We need the single front leg of a small vertical-landing drone. It stands under the nose of the ring wing and is bonded there for good.

Take the ground under the ring's centre as datum, y aft and z up, in mm. The leg touches the ground at y −292. Above it the ring's underside is at z 146. The ring there is an oval 102 in chord and 19 deep, its middle at y −299, z 156, with the outer edge 6.5° up and an outside radius of 350. It has a pocket 6.9 wide and 14.4 long, centred on y −293 and reaching up to z 158.

Rotor blades sweep forward to y −252; stay 15 clear of them. Touchdown brings 100 N upward and, on a 10° slope, 17 N sideways at the foot. The leg stands in the airflow in cruise. 40 a year.

The sideways 17 N starts the bending, since the foot stands almost under the pocket. At the ring its moment is 17 × 146 = 2,480 N mm. A tenon 6.5 × 14 mm takes that alone at 25 MPa even without help from the seat round it, which PA12 can carry.

Both loads at once set the leg's thickness. A leg 3.6 mm thick at the foot and 10 mm at the ring is too limber: in PA12 of 1,700 MPa the 17 N moves its foot about 16 mm sideways, so the 100 N adds at least 100 × 16 = 1,600 N mm. That brings the tenon to 41 MPa and rising, as such a leg buckles at about 100 N when its foot can slide, which is the touchdown load itself. So I make it half as thick again all the way up, 5.4 mm at the foot and about 15 mm at the ring, with the same 1.2 mm sides. It buckles at about 300 N, the foot moves 8.5 mm under both loads, and the tenon takes 2,480 + 850 = 3,330 N mm at 34 MPa, against some 45 MPa that printed PA12 bears.

I print the leg in PA12 and paint it. It is a blunt-nosed streamlined section, about 15 mm thick at the ring and 5.4 mm at the foot, as the moment falls toward the ground. Below z 40 it is solid, because a hollow there would save less than 2 g and weaken the foot. Above that it has 1.2 mm sides and thicker edges, and the hollow opens at the top, so the powder falls out before bonding.

The top is cut to the ring's own curve with a 0.2 mm glue line. The trailing edge stays 25 mm or more ahead of the blades.

The model, in CadQuery:

```python
"""Nose leg."""

import math
import cadquery as cq

WALL = 0.8  # the leg's sides are 1.5 times as thick
RIB = 1.0  # left solid round the tenon
BOND = 0.2
FAR = 500  # beyond every piece
RING_R = 350
RING_CHORD = (102, 60, 87)
RING_HEIGHT = (156, 165, 231)
RING_DEPTH = (19, 18, 20)
RING_SLOPE = (6.5, -3.5, -13)  # outer edge up
NOSE_LEG_ROWS = [(0, -297, -287, 5.4), (25, -303, -285, 7.5), (65, -311, -282, 10.5), (110, -318, -279, 12.9), (153, -324, -277, 15.6)]  # z, leading y, trailing y, thickness, which keeps the leg from buckling at touchdown
NOSE_LEG_SOLID = 40  # hollow above
NOSE_TENON, NOSE_TENON_AT = (6.5, 14, 18), (0, -293, 149)


def sin(a):
    return math.sin(math.radians(a))


def cos(a):
    return math.cos(math.radians(a))


def tan(a):
    return math.tan(math.radians(a))


def oval(centre, along, across, blunt=0.0):
    """A smooth closed outline with the half axes along and across. blunt makes an aerofoil of it, with its nose toward along.
    Its quarters meet at slightly unlike speeds, so that a loft joins quarter to quarter."""
    point = lambda a: centre + along * cos(a) + across * (sin(a) * (1 + blunt * cos(a)))
    way = lambda a: (point(a + 0.01) - point(a - 0.01)) * (22.5 / 0.02)
    edges = [
        cq.Edge.makeSpline(
            [point(a + 22.5 * k) for k in range(5)],
            tangents=[way(a), way(a + 90) * 1.001],
            parameters=list(range(5)),
            scale=False,
        )
        for a in (0, 90, 180, 270)
    ]
    return cq.Wire.assembleEdges(edges)


def around(values, angle):
    """The value at an angle, on a cosine curve through those at nose, beam and tail."""
    nose, beam, tail = values
    return (nose + 2 * beam + tail) / 4 + (nose - tail) / 2 * cos(angle) + (nose - 2 * beam + tail) / 4 * cos(2 * angle)


def ring_point(angle, radius):
    """A point on the ring's chord line."""
    from_middle = radius - RING_R + around(RING_CHORD, angle) / 2
    return cq.Vector(radius * sin(angle), -radius * cos(angle), around(RING_HEIGHT, angle) + from_middle * tan(around(RING_SLOPE, angle)))


def ring_stations(start, end):
    steps = max(round((end - start) / 10), 4)
    return [start + (end - start) * k / steps for k in range(steps + 1)]


def ring_section(angle, grow):
    """The ring's outline at an angle, grown at its edges, above and below."""
    centre = ring_point(angle, RING_R - around(RING_CHORD, angle) / 2)
    return oval(centre, ring_point(angle, RING_R + grow) - centre, cq.Vector(0, 0, around(RING_DEPTH, angle) / 2 + grow))


def ring_skin(start, end, grow=0.0):
    """The ring between two angles, grown by grow."""
    return cq.Workplane(obj=cq.Solid.makeLoft([ring_section(angle, grow) for angle in ring_stations(start, end)]))


def nose_leg_skin(wall=0.0):
    sections = [
        oval(
            cq.Vector(0, (lead + trail) / 2, z),
            cq.Vector(0, (lead - trail) / 2 + 2.5 * wall, 0),
            cq.Vector(thick / 2.05 - wall, 0, 0),
            blunt=0.2,
        )
        for z, lead, trail, thick in NOSE_LEG_ROWS
    ]
    return cq.Workplane(obj=cq.Solid.makeLoft(sections))


above = cq.Workplane("XY", origin=(0, NOSE_TENON_AT[1], NOSE_LEG_SOLID)).box(FAR, FAR, FAR, centered=(True, True, False))
rib = cq.Workplane("XY", origin=NOSE_TENON_AT).box(FAR, NOSE_TENON[1] + 2 * RIB, NOSE_TENON[2] + 2 * RIB)
room = nose_leg_skin(1.5 * WALL).intersect(above).cut(rib)

tenon = cq.Workplane("XY", origin=NOSE_TENON_AT).box(*NOSE_TENON)
leg = nose_leg_skin().cut(room).cut(ring_skin(-17, 23, BOND)).union(tenon)

result = leg
```
